- Holds the thrust bearings and motor of the lift screw in a sewer robot.
- Datum: the top of a 6 mm aluminium deck. The screw's axis lies 10 mm above it. Under the axis the deck has a slot 29 mm wide.
- Thrust: 5 kN either way, when the raised end of the robot is struck.
- Bearings: two axial ball bearings, 12 x 26 x 9 mm, on both sides of the screw's collar. With the 3.5 mm collar and a 0.5 mm shim they stack to 22 mm. A cap with a 2 mm spigot closes the front, held by two M4 screws level with the axis, 20.5 mm to each side of it.
- Motor behind: face 32 mm, pilot 21 x 2 mm, four M3 threads on a 26 mm circle at 45 degrees, shaft 8 mm.
- Room: 74 mm wide, 48 mm high above the deck, 38 mm along the axis.
- Dry gas inside; 200 a year.

The bearing stack and the cap's spigot need a bore 24 mm deep. I make it 27 mm wide and leave a 5 mm wall at the rear, so the block is 29 mm long. One bearing leans on this wall, the other on the cap.

With its axis only 10 mm up, the bore reaches 3.5 mm below the deck's top. The block's belly therefore sinks 6 mm into the slot, which keeps 2.5 mm of metal under the bore.

The motor's pilot is cut 2.2 mm into the rear wall. The 2.8 mm left there shears at 5,000 / (π × 21 × 2.8) = 27 MPa, and a little more where the motor's screws are sunk in.

Feet on both sides take four M4 screws and two 4 mm dowels. The dowels carry the thrust: 5,000 / (2 × 12.6) = 199 MPa, fine for hardened pins. It is milled from a 6061-T6 block, with the pilot bored true to the main bore.

The part in CadQuery (millimetres):

```python
"""Bearing block. The screw's axis is x. Its collar runs between two thrust bearings, one on the rear wall and one on the cap."""

import cadquery as cq

SIDES = (-1, 1)
PITCH = {2: 0.4, 2.5: 0.45, 3: 0.5, 4: 0.7, 5: 0.8, 6: 1}
CLEARANCE = {2: 2.4, 2.5: 2.9, 3: 3.4, 4: 4.5, 5: 5.5, 6: 6.6}
SUNK_HEAD = 2.24  # ISO 10642: head over thread diameter
DOWEL_PLAY = 0.02  # in the piece that lifts off its dowels
GEARHEAD_PILOT = 21
GEARHEAD_PCD = 26
GEARHEAD_SCREWS = [(a * GEARHEAD_PCD / 8**0.5, b * GEARHEAD_PCD / 8**0.5) for a in SIDES for b in SIDES]
SCREW_D = 12
SCREW_Z = 10
BLOCK_L = 29
BLOCK_Y = 25
BLOCK_R = 16
BLOCK_EAR = 14
BLOCK_WALL = 5
BLOCK_SCREW_Y, BLOCK_DOWEL = 20.5, (4, 12)
BLOCK_SCREWS, BLOCK_DOWELS = [(x, s * BLOCK_SCREW_Y) for x in (12.5, 24.5) for s in SIDES], [(18.5, s * BLOCK_SCREW_Y) for s in SIDES]
THRUST_BEARING = (12, 26, 9)
THRUST_BORE = THRUST_BEARING[1] + 1
THRUST_CAP_SCREWS = [(s * BLOCK_SCREW_Y, 0) for s in SIDES]

ear, wall = BLOCK_EAR - SCREW_Z, BLOCK_L - BLOCK_WALL
half = [(14, -BLOCK_R), (14, -SCREW_Z), (BLOCK_Y, -SCREW_Z), (BLOCK_Y, ear), (BLOCK_R, ear), (BLOCK_R, BLOCK_R)]

block = cq.Workplane("YZ").polyline(half + [(-y, z) for y, z in half[::-1]]).close().extrude(BLOCK_L)

# Bearing bore, screw passage and gearhead pilot
block = block.faces("<X").workplane(origin=(0, 0, 0)).hole(THRUST_BORE, wall)
block = block.faces("<X").workplane(origin=(0, 0, 0)).hole(SCREW_D + 2, BLOCK_L)
block = block.faces(">X").workplane(origin=(0, 0, 0)).hole(GEARHEAD_PILOT, 2.2)

# Gearhead screws, sunk into the rear wall
block = block.faces("<X").workplane(origin=(0, 0, 0)).pushPoints(GEARHEAD_SCREWS).hole(7, wall)
block = (
    block.faces("<X")
    .workplane(offset=-wall, origin=(0, 0, 0))
    .pushPoints(GEARHEAD_SCREWS)
    .cskHole(CLEARANCE[3], SUNK_HEAD * 3, 90, BLOCK_WALL)
)

# Blind threads for the cap, with the tap drill's run-out under them
block = block.faces("<X").workplane(origin=(0, 0, 0)).pushPoints(THRUST_CAP_SCREWS).hole(4, 7.2)
block = (
    block.faces("<X")
    .workplane(origin=(0, 0, 0))
    .pushPoints(THRUST_CAP_SCREWS)
    .hole(4 - PITCH[4], 7.2 + 1.6 * PITCH[4])
)

# Screws and dowels through the ears
ear_top = cq.Workplane("XY", origin=(0, 0, ear))
block = block.copyWorkplane(ear_top).pushPoints(BLOCK_SCREWS).hole(CLEARANCE[4], BLOCK_EAR)
block = block.copyWorkplane(ear_top).pushPoints(BLOCK_DOWELS).hole(BLOCK_DOWEL[0] + DOWEL_PLAY, BLOCK_EAR)

result = block
```
